A cable gland passes through a box wall and is clamped from inside by this nut. Measure from the wall's outer face, inward.

Requirements:
- The gland's thread is M50 x 1.5, 6g. It is full from 2.7 to 12.6 mm, and the gland ends at 13.6 mm.
- The wall is 1.5 to 6 mm thick, with a hole of up to 50.5 mm.
- The nut must be wholly on the thread behind the thickest wall.
- Tightened to 20 N m with an open spanner, on a greased thread, it pulls with about 2,500 N.
- It must not dig into a thin wall.
- The box may be damp inside, and the gland is stainless.
- 10,000 are needed a year.

Behind a 6 mm wall, 6.6 mm of full thread remains, so the nut is 5.5 mm thick. Behind a 1.5 mm wall the thread still covers 4.3 mm of it.

A flat hexagon this thin suits plate. At 10,000 a year a die pays, so I pierce and blank it from 6 mm stainless 304, face both sides, bore it and cut the thread last. Tumbling takes off the burrs and passivating finishes it.

Across flats it is 59.8 mm, for a 60 spanner. That leaves 4.9 mm of metal outside the thread and about 1,080 mm² on the wall, so 2,500 N presses with only 2.3 MPa. The wall side is flat out to the corners. Only the other side has the 15 degree corner chamfer. Both ends of the thread are countersunk to 50.6 mm, so the nut starts easily either way round.

CAD program (build123d, mm):

```python
"""Locknut. z = 0 is the chamfered face, away from the wall; z rises towards the wall."""

from math import radians, tan
from build123d import *

THREAD_D = 50
COUNTERSINK_D = 50.6
NUT_FLATS = 59.8
NUT_CORNERS_D = 68.5
NUT_H = 5.5
NUT_ANGLE = 15


def slope(run, angle):
    return run * tan(radians(angle))


COUNTERSINK_H = (COUNTERSINK_D - THREAD_D) / 2
NUT_DROP = slope((NUT_CORNERS_D - NUT_FLATS) / 2, NUT_ANGLE)


def half_section(*corners):
    """Corners given as (diameter, height), for a sketch that is revolved."""
    return [(d / 2, z) for d, z in corners]


with BuildPart() as nut:
    with BuildSketch(Plane.XZ):
        Polygon(*half_section(
            (COUNTERSINK_D, 0),
            (NUT_FLATS, 0),
            (NUT_CORNERS_D, NUT_DROP),
            (NUT_CORNERS_D, NUT_H),
            (COUNTERSINK_D, NUT_H),
            (THREAD_D, NUT_H - COUNTERSINK_H),
            (THREAD_D, COUNTERSINK_H)), align=None)
    revolve(axis=Axis.Z)
    with BuildSketch():
        RegularPolygon(NUT_FLATS / 2, 6, major_radius=False)
    extrude(amount=NUT_H, mode=Mode.INTERSECT)

result = nut.part
```
